A rudder's bearing cartridge sits in a 69 mm round port in a tapered underwater hull, and this cover must hold it there, continue the hull's surface and stop the rudder at about 35° if its control fails. Measured outward from the hull's axis along the stock, the port's seat is at 101 mm, with six M4 threads on a 57 mm circle starting athwart and a 3 mm dowel 29.5 mm aft, standing 4 mm proud; the cartridge is 50.5 mm in diameter up to 103.5, 41.96 up to 110.5 and 28 beyond, and the hull's surface is an arc through radii 139.5, 118.5 and 81.3 mm at 84 mm forward of the stock, at it and 129 mm aft. An 8 mm pin in the rudder, 19.4 mm forward of the stock, reaches in to 117 mm, where its end has a 0.8 mm chamfer, and can push with 2,580 N in seawater; 120 covers are needed a year.

The recesses are round about the stock, but the outer face is round about the hull. So the 68.5 mm disc and its stepped bores are turned, and the hull face and stop slot are milled.

The first recess is 2.5 mm deep, the same as the cartridge's flange, and traps it. The next leaves a roof only about 2 mm thick at its aft side. This is acceptable because the cover has no pressure to hold: the sea pushes the cartridge inward.

The stop is an arc slot 8.4 mm wide on a 19.4 mm radius, running 35° each way. At its ends the pin overlaps about 4.2 mm of wall, but its chamfer leaves 3.4 mm to bear, so 2,580 / (8 × 3.4) gives 95 MPa, well below the 275 MPa or so at which 6061-T6 yields.

Screw heads seat at 105 mm, which sinks even the aft ones below the surface. A clearance hole for the dowel turns the face the right way round. 6061-T6 is tumbled, anodised and painted. The bores and the seat face are masked from the paint, because the cartridge's neck has only 0.04 mm of play.

The part in CadQuery (millimetres):

```python
"""Port cover. Flush with the cone; traps the cartridge, and its arc slot stops the rudder."""

import math
import cadquery as cq


def circle_of(count, radius, start=0.0):
    """Places evenly spaced on a circle."""
    turns = [math.radians(start + 360 * k / count) for k in range(count)]
    return [(radius * math.cos(t), radius * math.sin(t)) for t in turns]


DOWEL_PLAY = 0.1
EDGE = 0.5
CLEARANCE = {2.5: 2.9, 3: 3.4, 4: 4.5, 5: 5.5, 6: 6.6, 8: 9}
COUNTERBORE = {2.5: 4.9, 4: 7.5, 5: 9.5, 6: 10.5, 8: 14}
FRONT_SEAM_Z = 211
STOCK_Z = 295
REAR_SEAM_Z = 424
MIDDLE_PROFILE = ((139.5, FRONT_SEAM_Z), (118.5, STOCK_Z), (81.3, REAR_SEAM_Z))
SMALL_DOWEL_L = 8
STOP_Y = -19.4
STOP_S = 117
STOP_L = 24
STOP_SWING = 35
STOP_SLOT_W = 8.4
PORT_D, PORT_SEAT_S, PORT_GAP, COVER_SCREWS, COVER_SEAT_S = 69, 101, 0.5, circle_of(6, 28.5), 105
COVER_DOWEL = circle_of(1, 29.5, 90)
CARTRIDGE_FLANGE = (50.5, 103.5)
CARTRIDGE_NECK = (42, 110.5)
CARTRIDGE_BOSS = (28, 126)
CENTRE = [(0, 0)]


def disc(d, z0, z1, at=CENTRE):
    return cq.Workplane("XY", origin=(0, 0, z0)).pushPoints(at).circle(d / 2).extrude(z1 - z0)


def counterbored(m, z0, seat, z1, at):
    """Holes for cap screws that come from z1 and bear at seat."""
    return disc(CLEARANCE[m], z0, seat, at).union(disc(COUNTERBORE[m], seat, z1, at))


def break_rims(part, size, *rims):
    """Chamfers the circular edges about z that are given as (diameter, z)."""
    return (
        part.edges("%CIRCLE")
        .filter(
            lambda e: math.hypot(e.Center().x, e.Center().y) < 1e-4
            and any(abs(2 * e.radius() - d) < 0.15 and abs(e.Center().z - z) < 1e-3 for d, z in rims)
        )
        .chamfer(size)
    )


d = PORT_D - PORT_GAP
top = MIDDLE_PROFILE[0][0]
flank = [(z - STOCK_Z, -r) for r, z in MIDDLE_PROFILE]
cover = (
    cq.Workplane("YZ")
    .moveTo(*flank[0])
    .threePointArc(flank[1], flank[2])
    .lineTo(flank[2][0], 0)
    .lineTo(flank[0][0], 0)
    .close()
    .revolve(360, (0, 0), (1, 0))
    .intersect(disc(d, PORT_SEAT_S, top))
    .cut(disc(CARTRIDGE_FLANGE[0] + 0.4, PORT_SEAT_S, CARTRIDGE_FLANGE[1]))
    .cut(disc(CARTRIDGE_NECK[0], PORT_SEAT_S, CARTRIDGE_NECK[1] + 0.2))
    .cut(disc(CARTRIDGE_BOSS[0] + 0.2, PORT_SEAT_S, top))
    .cut(disc(3 + DOWEL_PLAY, PORT_SEAT_S, PORT_SEAT_S + SMALL_DOWEL_L / 2 + 0.5, COVER_DOWEL))
)
cover = break_rims(cover, EDGE, (d, PORT_SEAT_S), (CARTRIDGE_NECK[0], CARTRIDGE_FLANGE[1]))
cover = cover.cut(counterbored(4, PORT_SEAT_S, COVER_SEAT_S, top, COVER_SCREWS))

# Arc slot for the rudder stop: start, middle and end of its inner and outer sides
inner, outer = [
    [circle_of(1, -STOP_Y + side * STOP_SLOT_W / 2, 270 + a)[0] for a in (-STOP_SWING, 0, STOP_SWING)]
    for side in (-1, 1)
]
stop_slot = (
    cq.Workplane("XY", origin=(0, 0, STOP_S - 0.5))
    .moveTo(*inner[0])
    .threePointArc(inner[1], inner[2])
    .tangentArcPoint(outer[2], relative=False)
    .threePointArc(outer[1], outer[0])
    .tangentArcPoint(inner[0], relative=False)
    .close()
    .extrude(STOP_L)
)

result = cover.cut(stop_slot)
```
